This winding goes round one tooth of a motor stator. It must give 500 ampere-turns at 14 A continuous, and it sees 49 A for seconds.

Datum: the iron's rear face and the motor axis; x runs out along the tooth. The iron is 96 mm long.

Space for wire, on each side of the tooth: x = 60.25 to 73.75, starting 7.75 mm from the tooth's centre plane. It ends 0.27 mm short of a plane through the axis at 15° to x. From 15.4 mm off the centre plane, the wall at x = 73.75 slopes inward by 35°. At both ends the wire bends over half-round formers of 7.5 mm radius, centred 2.75 mm past the iron.

Both tails leave at the rear. The first rises at x = 75, beside the yoke, in a notch 2 mm wide, centred 8.6 mm from the tooth's centre plane on the program's +y side, and passes links that lie up to 15.7 mm from the iron. The last must come out beside the bore and reach 21 mm.

Hottest copper about 133 °C. Quantity: 60,000 a year.

500 / 14 gives 36 turns. I fill the space with round copper wire, 1.6 mm bare and 1.65 mm over its enamel, wound directly on the tooth. That is 2.01 mm², so 7 A/mm² at 14 A.

Eight wires side by side take 7 × 1.66 + 1.65 = 13.3 mm of the 13.5 mm there is. With 1.7 mm wire they would need about 14 mm.

The turns lie in five layers. The fifth clears the sloping wall by only 0.04 mm, and the limit beside the 15° plane by 0.02 mm, so the layers must be wound tight. The winding starts beside the yoke, and an odd number of layers brings its end out beside the bore, where the last tail is wanted. The first tail steps 2.2 mm outward to reach x = 75, and is 16 mm long; the last is 21 mm.

The wire runs straight for 2.5 mm past the iron before it bends, so it is not pulled over the iron's edge. The whole coil takes about 10 m of wire, 0.085 Ω cold.

CAD program (CadQuery, mm):

```python
"""Stator coil. 36 turns of enamelled wire round the tooth on +x; the stack's rear face is z = 0."""

import math
import cadquery as cq

SHEET_T = 0.5
SHEETS = 192
WIRE_D, ENAMEL, WIRE_PITCH, ROWS, LAYERS, ROW_FIRST, LAYER_FIRST = 1.6, 0.025, 1.66, 8, 5, 61.2, 8.6
COIL_OVER, TAIL_R, TAIL_BEND, START_TAIL, FINISH_TAIL = 2.5, 2.2, 60, 16, 21  # the wire runs straight on for COIL_OVER past the iron
STACK_L = SHEETS * SHEET_T
TURNS = LAYERS * (ROWS - 1) + 1


def polar(r, degrees):
    return r * math.cos(math.radians(degrees)), r * math.sin(math.radians(degrees))


def conductors():
    """Where the wire runs along the slot, in the order of winding: up on +y, down on -y."""
    for turn in range(TURNS):
        x = ROW_FIRST + WIRE_PITCH * abs(ROWS - 1 - turn % (2 * ROWS - 2))
        yield cq.Vector(x, LAYER_FIRST + WIRE_PITCH * max(0, (turn - 1) // (ROWS - 1)), 0)
        yield cq.Vector(x, -LAYER_FIRST - WIRE_PITCH * min(LAYERS - 1, turn // (ROWS - 1)), 0)


JOG_L, JOG = 2 * polar(TAIL_R, TAIL_BEND)[1], 2 * (TAIL_R - polar(TAIL_R, TAIL_BEND)[0])  # the first tail steps out into its notch
START_PLACE = (ROW_FIRST + WIRE_PITCH * (ROWS - 1) + JOG, LAYER_FIRST)

runs, up = list(conductors()), cq.Vector(0, 0, 1)
low, high, lead = up * -COIL_OVER, up * (STACK_L + COIL_OVER), cq.Vector(*START_PLACE, 0)

knee = (lead + runs[0]) * 0.5 + low - up * (JOG_L / 2)
bend = lead + low - up * JOG_L
out = cq.Edge.makeTangentArc(bend, up, knee)
wire = [
    cq.Edge.makeLine(lead - up * START_TAIL, bend),
    out,
    cq.Edge.makeTangentArc(knee, out.tangentAt(1), runs[0] + low),
]
for k, (here, there) in enumerate(zip(runs, runs[1:])):
    start, end, way = (low, high, up) if k % 2 == 0 else (high, low, up * -1)
    crown = (here + there) * 0.5 + end + way * ((there - here).Length / 2)
    wire.append(cq.Edge.makeLine(here + start, here + end))
    wire.append(cq.Edge.makeThreePointArc(here + end, crown, there + end))
wire.append(cq.Edge.makeLine(runs[-1] + high, runs[-1] - up * FINISH_TAIL))

result = (
    cq.Workplane("XY")
    .workplane(offset=-START_TAIL)
    .moveTo(*START_PLACE)
    .circle(WIRE_D / 2 + ENAMEL)
    .sweep(cq.Wire.assembleEdges(wire), transition="transformed", clean=False)
)
```
